Between two links of a robot wrist there is an open gap, with screw heads inside it. This part and a rubber band over it keep dust and splashes out (IP54).

Heights are from the face of the next link, which turns under the part at up to 180°/s, one turn either way.

- A flange of Ø71 turns inside the gap.
- The housing above has a lip of Ø73.2, with its underside at 5.2 mm and a shoulder at 6.5 mm. At one coupling, where nothing turns, the underside is at 5.7 mm.
- The rubber band is 4 mm wide with a free bore of Ø72.1. It is stretched over the housing's lip and over this part, and must push the part against the turning face.
- Both links are Ø75 outside, and the part is fitted after they are joined. At most couplings the links branch, so it cannot come over an end and goes into the gap from the side.
- No grease. Stacked tolerances may close the gap by up to 0.4 mm.

Yearly need: 8,000.

The part rubs dry on an aluminium face at about 0.12 m/s, so PTFE is the natural choice. It is turned.

To get into the gap from the side, the ring has to pass the Ø71 flange, so its ends must open by about 71 mm. It is sawn through once, 0.4 mm wide, and is thin enough to spring: opened so far, its 1.6 mm wall is strained by about 1%. The rubber band then draws the cut shut.

The section has a step. The lower 2.7 mm is Ø74.8, just inside the links' outline. Above it a neck of Ø73.2, the same as the housing's lip, gives the band one continuous seat. The step and the housing's shoulder leave 3.8 mm for a 4 mm band, so the band is squeezed and presses the ring on the turning face.

The ring is 4.8 mm high in a gap of 5.2 mm. That 0.4 mm takes up the stack of tolerances without jamming the joint. Drawing the cut shut takes 0.4 / π = 0.13 mm off the bore, which is then Ø71.47 and clears the turning flange by 0.24 mm all round.

The model, in build123d:

```python
"""Small slide ring."""

from types import SimpleNamespace
from build123d import *

WRIST_STEP = 94.65
SMALL = SimpleNamespace(
    name="Small", r=37.5, port=WRIST_STEP - 47, out=47, end=-40.5, rim=23, cheek=20,
    screw=3, screws=8, screw_r=31, screw_length=8, tap=6, key=6.8, twist=14, flange=2.5, pilot=27.5, recess=23.5, align_screw=12, grease_way=1.6, grease_slope=40,  # coupling
    gear_r=35, gear_face=-40.5, gear_ring=-31.5, gear_back=-17, gear_screws=8, gear_screw_r=32, gear_screw_length=25, gear_tap=8.4,  # size 14 gear
    spline_r=25, spline_screws=8, spline_screw_r=22, spline_screw_length=8, spline_bore=18, cam=8,
    stator_r=25, stack=11, rotor_r=14.5, bearing=(8.5, 13, 5), seal_r=12.5, seat_r=9.75, nose_r=7.5, inner_seal=(7.5, 10.5, 3), shaft_bore=6.25, tube=(5, 6),
    amps=2.8, peak_amps=4.3,
    clutch_r=10.5, clip=(7.15, 1), pin_r=19.5, post_r=22, board_r=30, window=(11, 20, 27), way=0, tie=11.5, guide_r=3.5,
    sockets=(("DF6", -4, 16.2, 0), ("GH2", 9.5, 10.3, 0), ("DF6", 14.5, 3.4, 0), ("GH2", 17.7, -3.7, 90), ("PTSM3", 18.7, -12.9, 90), ("SH2", -24.3, -6.3, 90), ("SH5", -15.3, 19, 0)),
    top=58, tilt=2, crown=200, edge=8, lid_r=31, lids=((60, 27.5, 20), (180, 7.5, 40), (300, 27.5, 20)))
LIP = 1.3
LIP_STEP = 0.9
WHITE = 2.7
SLIT = 0.4
SLIDE_PLAY = 0.4
CUT = Mode.SUBTRACT


def section(*corners):
    """Half section about z from corners (r, z); a third number chamfers that corner or, if negative, rounds it."""
    with BuildSketch(Plane.XZ) as half:
        with BuildLine():
            Polyline(*[c[:2] for c in corners], close=True)
        make_face()
        for r, z, size in (c for c in corners if len(c) == 3):
            corner = half.vertices().sort_by_distance((r, z, 0))[0]
            chamfer(corner, size) if size > 0 else fillet(corner, -size)
    return half.sketch


def slide_ring_section(j):
    """z = 0 on the coupling face, which it wipes. It floats under the housing's lip, with its play beneath the rubber band"""
    bore, top = j.r - 1.7, j.out + j.end - LIP - SLIDE_PLAY
    return section((bore, 0), (j.r - 0.1, 0), (j.r - 0.1, WHITE), (j.r - LIP_STEP, WHITE), (j.r - LIP_STEP, top), (bore, top))


j = SMALL

with BuildPart() as piece:
    revolve(slide_ring_section(j))
    with Locations((j.r, 0)):
        Box(6, SLIT, 20, mode=CUT)  # sawn through, so that it springs over the flange; the rubber band draws the cut shut

result = piece.part
```
